Water must be kept out where a cable enters a solar connector, to IP67, for 25 years at -40 to +85 °C. Design the seal; positions are measured from the rear end of the body's spigot.

- Body: seat Ø10.3, with its floor 3.8 mm ahead of the datum; the hole in the floor is Ø7.8.
- Clamping ring: its pilot, Ø9.0 inside and Ø10.2 outside, ends 1.8 mm ahead of the datum.
- Behind the pilot, twelve fingers surround the seal, Ø9.0 inside falling to Ø8.8. They bend inward when the gland is tightened. Gripping pads start 7.5 mm behind the datum and must meet the jacket directly.
- Cable jackets: Ø4.7 to 6.3.
- Before tightening, a contact with a rigid Ø5.7 bead is pushed through from the rear.
- Quantity: 2,000,000 a year.

Two leaks have to be closed: round the outside, at the body, and along the jacket. A flange does the first. It is 2.5 mm long in the 2.0 mm between seat floor and pilot, a squeeze of 20 %, and its bore flares toward the front to give the rubber room.

A tube under the fingers does the second. Its bore of 6.3 to 6.4 mm lets the largest jacket slide, and only a short lip at the rear narrows to 5.9 mm. That clears the 5.7 mm bead yet already touches a 6.3 mm jacket. The lip's wall is 1.45 mm thick, so the fingers can press it onto smaller cables; Ø4.7 is the case to test under water. The tube stops 0.1 mm short of the pads.

Silicone stays elastic over the temperature range. Compression moulding leaves the flash at the end faces, away from the bore.

CAD program (FreeCAD, mm):

```python
"""Cable seal. Drawn free: the claw ring squeezes the flange by 20 %, and the flared bore leaves it room."""

import FreeCAD as App
import Part
from FreeCAD import Vector

CHAMBER_R, SEAT_R, SEAT_L = 3.8, 5.15, 3.8
CLAW_ROOT, CLAW_TIP = (4.5, 5.2), (4.4, 5.12)  # inner and outer radius
SEAL_FLANGE_L, SEAL_L, SEAL_BORE = 2.5, 11.2, (3.15, 3.2)  # for jackets of 4.7 to 6.3
LIP_R, LIP_L, LIP_RAMP_L = 2.95, 1, 1.5  # the seal's lip meets the jacket before the pads do

back, end = SEAT_L - SEAL_FLANGE_L, SEAT_L - SEAL_L
points = [(CHAMBER_R, SEAT_L), (SEAL_BORE[0], back), (SEAL_BORE[1], end + LIP_L + LIP_RAMP_L), (LIP_R, end + LIP_L),
          (LIP_R, end), (CLAW_TIP[0], end), (CLAW_ROOT[0], back), (SEAT_R, back), (SEAT_R, SEAT_L)]
section = Part.Face(Part.makePolygon([Vector(r, 0, z) for r, z in points + points[:1]]))
seal = section.revolve(Vector(0, 0, 0), Vector(0, 0, 1), 360)
seal = seal.makeFillet(0.3, [e for e in seal.Edges if abs(e.CenterOfMass.z - end) < 1e-4])

result = seal
Part.show(result)
```
